Two of these, one on each side, form the rear pivot of a monitor arm's upper link, so 120,000 are needed a year. The link's ear is 2 mm thick and carries a flanged bush of 10 mm bore; the bush's outer face, 18 mm across, stands 3.25 mm out from the boss of an aluminium lug. The lug is 6 mm thick and tapped M6, with a seat 6.1 mm wide and 1.1 mm deep at the mouth of the thread. Behind it a spring's slider passes close by, so nothing may come through. Each pivot carries up to 700 N across its axis and swings through 84 degrees, indoors, and must turn freely without rattling.

With no way through the lug, the pivot has to be a shoulder screw. Its journal is 9.9 mm across and 3.35 mm long, 0.1 mm more than the bush stands out. The screw can therefore be tightened hard on the lug while the ear still turns. Tightness alone won't keep it there, though: only about 1 mm of the screw is stretched, so a little settling slackens it, and the swinging ear could then turn it out and let the link go. Its 4.8 mm of M6 thread therefore carries a nylon locking patch, which grips the lug's thread even when the screw is slack. The patch goes on after plating and leaves the first turn bare, so that the screw starts easily.

The head, 15 mm across and 2 mm high, keeps the ear on. A 4 mm hexagon socket, 3 mm deep, runs on into the journal, since the head alone is too thin for it.

The M6 end is 5.8 mm long and stops 0.2 mm short of the lug's inner face. Its first millimetre is plain and sits in the 6.1 mm seat, which centres the pivot better than a thread does. The load acts 1.25 mm outside the lug: 700 x 1.25 = 875 N mm, or 82 MPa at the thread's root. Soft C10C is enough, cold headed with a rolled thread and zinc-plated.

CAD program (CadQuery, mm):

```python
"""Stub pin. The upper link's rear pivots are two shoulder screws, tight on the elbow's lugs, so that the spring's eye can pass between them."""

import math

import cadquery as cq

FIT = 0.05
LUG_Y = 11.75
PIN_D = 8
STUB_HEAD, STUB_THREAD, STUB_L, STUB_BOSS_Y = (15, 2), 6, 5.8, 12.5
PIN_KEY = 4
PIN_SOCKET = 3
LINK_T = 2
LINK_BUSH, STUB_BUSH = (PIN_D, 10, 5.5, 15, 1), (10, 12, 3, 18, 1)  # bore, outside, length, flange, its thickness
LINK_IN = LUG_Y + LINK_BUSH[4]
LINK_OUT = LINK_IN + LINK_T


def hex_socket(key, z, depth):
    return (
        cq.Workplane("XY", origin=(0, 0, z))
        .polygon(6, key / math.cos(math.pi / 6))
        .extrude(-depth)
    )


def headed(head):
    """A pin's head, which lies below z = 0."""
    return (
        cq.Workplane("XY", origin=(0, 0, -head[1]))
        .circle(head[0] / 2)
        .extrude(head[1])
        .faces("<Z").edges().fillet(min(head[1] / 2, 1))
        .faces(">Z").edges().fillet(0.3)
    )


STUB_JOURNAL = LINK_OUT + STUB_BUSH[4] + 0.1 - STUB_BOSS_Y

stub = (
    headed(STUB_HEAD)
    .faces(">Z").workplane()
    .circle(STUB_BUSH[0] / 2 - FIT)
    .extrude(STUB_JOURNAL)
    .faces(">Z").workplane()
    .circle(STUB_THREAD / 2)  # M6, with a nylon locking patch put on after plating
    .extrude(STUB_L)
    .cut(hex_socket(PIN_KEY, PIN_SOCKET - STUB_HEAD[1], PIN_SOCKET))
)

result = stub
```
